Please design the small gear that rolls a robot's tool. Datum is the front face of the wrist plate, from which the motor shaft stands out 12 mm. The shaft is 6 mm in diameter with a flat.

The gear drives an acetal wheel of 66 teeth, module 1, 20° pressure angle, whose axis is 46 mm away. The wheel's teeth run from 1 to 17 mm in front of the plate, with a tip radius of 34 mm. The motor gives 1.2 Nm at 30 rpm, in both directions, with short peaks about 1.6 times higher. Nothing may stand in front of the wheel's face at 17 mm, because the tool turns there.

The gears run open and dry. The drive must not slip on the shaft, and it has to come off for service. Ten a year.

The centre distance fixes the teeth: 2 × 46 − 66 = 26. Acetal runs dry against the wheel, and hobbing from turned rod needs no mould.

The teeth are 10 mm wide. The tooth force is 1.2 Nm / 13 mm = 92 N, which bends the root with roughly 92 / (10 × 0.35) = 26 MPa. Peaks reach about 42 MPa, so a hard stall is what will break its teeth first. The teeth are thinned by 0.1 mm for play.

Behind them is a 6 mm hub of 20 mm diameter. It is smaller than the 23.5 mm root circle, so the hob runs out freely, and it clears the wheel's tips by 2 mm. With the hub the gear is 16 mm long and ends level with the wheel's face.

A set screw thread in plastic would strip. The gear is bored 13 mm for 14 mm of its length to take a pressed metal bush, and a 3.4 mm cross hole in the hub lets the screw through to it.

The part in build123d (millimetres):

```python
"""Pinion. z = 0 is the hub's rear end, 1 mm in front of the wrist plate; Z points away from the plate."""

from math import acos, cos, degrees, pi, radians, sin, tan
from build123d import *

CLEAR = {2.5: 2.9, 3: 3.4, 4: 4.5, 5: 5.5, 6: 6.6, 8: 8.4}
SMALL = dict(shaft=6, screw=8, lead=1.5, bearing=(10, 19, 7), start=2.5, seat=9, end=22.5, hub=15, collar=15, ring=16, ring_at=0, set_screw=(3, 4), set_at=5.3, socket=13.5, tail=(5, 8))
MODULE = 1
PINION_TEETH = 26
BACKLASH = 0.1
PINION_W = 10
PINION_HUB = 20
PINION_HUB_L = 6
PINION_BUSH_D, PINION_BUSH_L = 13, 14
UP = (Align.CENTER, Align.CENTER, Align.MIN)
DOWN = (Align.CENTER, Align.CENTER, Align.MAX)


def mouth(point, way):
    """The place of a hole that opens at the point and looks that way."""
    return Plane(point, z_dir=way).location


def bored(d, depth):
    Cylinder(d / 2, depth, align=DOWN, mode=Mode.SUBTRACT)


def polar(r, angle):
    return r * cos(radians(angle)), r * sin(radians(angle))


def gear_outline(teeth):
    """Involute teeth of 20 degrees; a tooth lies on +X."""
    pitch = MODULE * teeth / 2
    base, tip, root = pitch * cos(radians(20)), pitch + MODULE, pitch - 1.25 * MODULE
    involute = lambda r: tan(acos(base / max(r, base))) - acos(base / max(r, base))
    half = lambda r: degrees((pi * MODULE / 2 - BACKLASH) / (2 * pitch) + involute(pitch) - involute(r))
    rise, fall = ([Vector(*polar(r, way * half(r))) for r in (root, pitch, tip)] for way in (-1, 1))
    tooth = [Edge.make_three_point_arc(*rise), Edge.make_line(rise[2], fall[2]), Edge.make_three_point_arc(*fall[::-1]), Edge.make_line(fall[0], rise[0].rotate(Axis.Z, 360 / teeth))]
    return Face(Wire([e.rotate(Axis.Z, 360 * k / teeth) for k in range(teeth) for e in tooth]))


with BuildPart() as pinion:
    Cylinder(PINION_HUB / 2, PINION_HUB_L, align=UP)
    extrude(Pos(0, 0, PINION_HUB_L) * gear_outline(PINION_TEETH), PINION_W)
    with Locations(mouth((0, 0, 0), (0, 0, -1))):
        CounterBoreHole(SMALL["shaft"] / 2, PINION_BUSH_D / 2, PINION_BUSH_L)
    with Locations(mouth((0, PINION_HUB / 2, PINION_HUB_L / 2), (0, 1, 0))):
        bored(CLEAR[3], PINION_HUB / 2)

result = pinion.part
```
